- 20 a year: the lowest sleeve section of a hot cell arm, which seals a telescoping, tilting wrist.
- Datum: a point on the trunk's axis; z is down, y is forward.
- Top: slips over the trunk's foot, 98 mm in diameter, which ends at z = 16 mm. An outer cover laps over this section from z = -82 to 0 mm, and is glued to it over the last 8 mm.
- Bottom: a cuff with a seat of 50 mm diameter, free to turn on the tong's shank. The seat ends 66 mm along the shank from the tilt axis. A hose clip with an 8 mm band clamps the sleeve on it.
- At rest the tilt axis is at y = 27, z = 128 mm, and the shank leans 18° forward.
- From rest the wrist goes down another 389 mm. It also turns about the trunk's axis, through 346° in all. The shank tilts from -24° to 116°.
- The wrist housing inside reaches 59 mm forward and 35 mm back of the trunk's axis, 31 mm to each side.
- Radiation, wash-down, gas-tight.

The 389 mm of travel decides the shape. At rest there are only about 180 mm between foot and cuff, so the sleeve has to store more than twice its own length in folds.

I use 22 pleats, about 8 mm apart. The lower 15 have crests of 69 mm radius and roots of 52 mm, and each folds some 38 mm of skin into its 8 mm. Those 15 alone hold about 570 mm. The upper seven are shallower. Full stroke needs about 570 mm in all, so the skin isn't pulled tight, though full stroke with full tilt and turn has to be tried.

The folds follow a curve from the trunk to the leaning shank, and at rest the roots just clear the housing. The upper neck is 94 mm long with a 98.4 mm bore, so the foot can slide in it. The lower neck is only 0.03 mm under the 50 mm cuff, too little to grip, so the hose clip holds and seals it.

It is pressed in 0.6 mm silicone over a core. The upper neck stretches by about 39% to let the core out.

The part in build123d (millimetres):

```python
"""Left wrist bellows."""

import math
from collections import namedtuple
from build123d import *

POSES = {
    "left": dict(hand=-1, side=11.5, fore=17, out=11, azimuth=58.5, tilt=18, twist=-97, link=-15),
    "right": dict(hand=1, side=-2.5, fore=12.5, out=20, azimuth=-44, tilt=43, twist=-7, link=12),
}
PRESS = 0.03
FOOT_D = 98
FOOT_SCREW_DEPTH = 458
WRIST_DEPTH = 675
DRUM_Y = 27
CUFF_Z = (54, 66, 69, 76)
CUFF_SEAT_D = 50
CUFF_NECK_L = 8.4
BOOT_WALL = 0.6
BOOT_PLAY = 0.4
WRIST_NECK_BORE = FOOT_D + BOOT_PLAY
BOOT_RIB = 7
BOOT_CROWN = 2
NECK_L = 12
FILM_END, WRIST_NECK_TOPS = 558, {"left": 476, "right": FOOT_SCREW_DEPTH + 4}
WRIST_BOOTS = {"left": dict(end=(-38, -743), lean=18, leads=(55, 75), crests=(58, 62, 62, 60, 59, 62, 66, *[69] * 15), roots=[52] * 22, roll=(), funnel=()),
               "right": dict(end=(-73, -779), lean=42, leads=(85, 85), crests=(60, 66, 60, 61, 65, 68, *[70] * 11, 72), roots=(*[52] * 11, 54, 57, 60, *[62] * 4),
                             roll=((1.5, 71), (25, 63), (25, 46)), funnel=((70, 32), (56, 32)))}
EAST = (1, 0, 0)
BOTH = (-1, 1)


def sin(a):
    return math.sin(math.radians(a))


def cos(a):
    return math.cos(math.radians(a))


Ring = namedtuple("Ring", "plane r crown", defaults=[False])


def ribs(count, depth):
    """(share of the length, drop below the crown) for the creases of each pleat: three in a fine one, six in a deep one."""
    fine, deep = ((0.2, 0), (0.5, depth), (0.8, 0)), ((0.06, depth), (0.17, BOOT_CROWN), (0.38, 0), (0.62, 0), (0.83, BOOT_CROWN), (0.94, depth))
    fold = deep if depth > 2 * BOOT_CROWN else fine
    return [((k + share) / count, drop) for k in range(count) for share, drop in fold]


def across(y, z, lean):
    """The plane through (y, z) whose normal leans from straight down toward -y."""
    return Plane((0, y, z), x_dir=(0, cos(lean), -sin(lean)), z_dir=(0, -sin(lean), -cos(lean)))


def neck(plane, start, end, seat_d):
    return [Ring(plane.offset(h), (seat_d - PRESS) / 2 + BOOT_WALL) for h in (start, end)]


def rolled(plane, spots):
    """Rings at (distance, radius), whose first three make a rounded edge."""
    return [Ring(plane.offset(h), r, k == 1) for k, (h, r) in enumerate(spots)]


def wrist_bellows_rings(unit):
    """The origin is the brief's datum, where the outer cover ends, but here z is up and -y is forward. The deep folds open out as the wrist goes down."""
    pose, sizes = POSES[unit], WRIST_BOOTS[unit]
    start, end = Vector(0, 0, -NECK_L), across(sizes["end"][0], sizes["end"][1] + FILM_END, sizes["lean"])
    path = Edge.make_bezier(start, start - (0, 0, sizes["leads"][0]), end.origin - end.z_dir * sizes["leads"][1], end.origin)
    folds, count = [], len(sizes["crests"])
    for u, drop in ribs(count, BOOT_RIB)[1:None if sizes["roll"] else -1]:
        spot, way = path @ u, path % u
        r = sizes["roots"][int(u * count)] if drop == BOOT_RIB else sizes["crests"][int(u * count)] - drop
        folds.append(Ring(across(spot.Y, spot.Z, math.degrees(math.atan2(-way.Y, -way.Z))), r))
    shank = across(-DRUM_Y, FILM_END - WRIST_DEPTH - pose["out"], pose["tilt"])
    folds += rolled(end, sizes["roll"]) + [Ring(shank.offset(h), r) for h, r in sizes["funnel"]]
    return neck(across(0, 0, 0), WRIST_NECK_TOPS[unit] - FILM_END, NECK_L, WRIST_NECK_BORE) + folds + neck(shank, CUFF_Z[1] - CUFF_NECK_L, CUFF_Z[1], CUFF_SEAT_D)


def lining(rings):
    """The rings of the inside, one wall from those of the outside."""
    sides = []
    for s in BOTH:
        spots = [ring.plane.origin + ring.plane.x_dir * s * ring.r for ring in rings]
        normals = [(b - a).normalized().cross(Vector(s, 0, 0)) for a, b in zip(spots, spots[1:])]
        sides.append([p + (m + n) * (BOOT_WALL / (1 + m.dot(n))) for p, m, n in zip(spots, normals[:1] + normals, normals + normals[-1:])])
    return [Ring(Plane((a + b) / 2, x_dir=b - a, z_dir=(b - a).cross(Vector(EAST))), (b - a).length / 2, ring.crown) for a, b, ring in zip(*sides, rings)]


def hide(rings):
    """The faces from ring to ring: rounded over each crown, straight elsewhere."""
    circles = [Edge.make_circle(ring.r, ring.plane) for ring in rings]
    rounded = [Shell.make_loft([Wire([c]) for c in circles[k - 1:k + 2]]).face() for k, ring in enumerate(rings) if ring.crown]
    return rounded + [Face.make_surface_from_curves(*circles[k:k + 2]) for k in range(len(rings) - 1) if not (rings[k].crown or rings[k + 1].crown)]


rings = wrist_bellows_rings("left")

with BuildPart() as hose:
    add(Solid(Shell(hide(rings + lining(rings)[::-1] + rings[:1]))))

result = hose.part
```
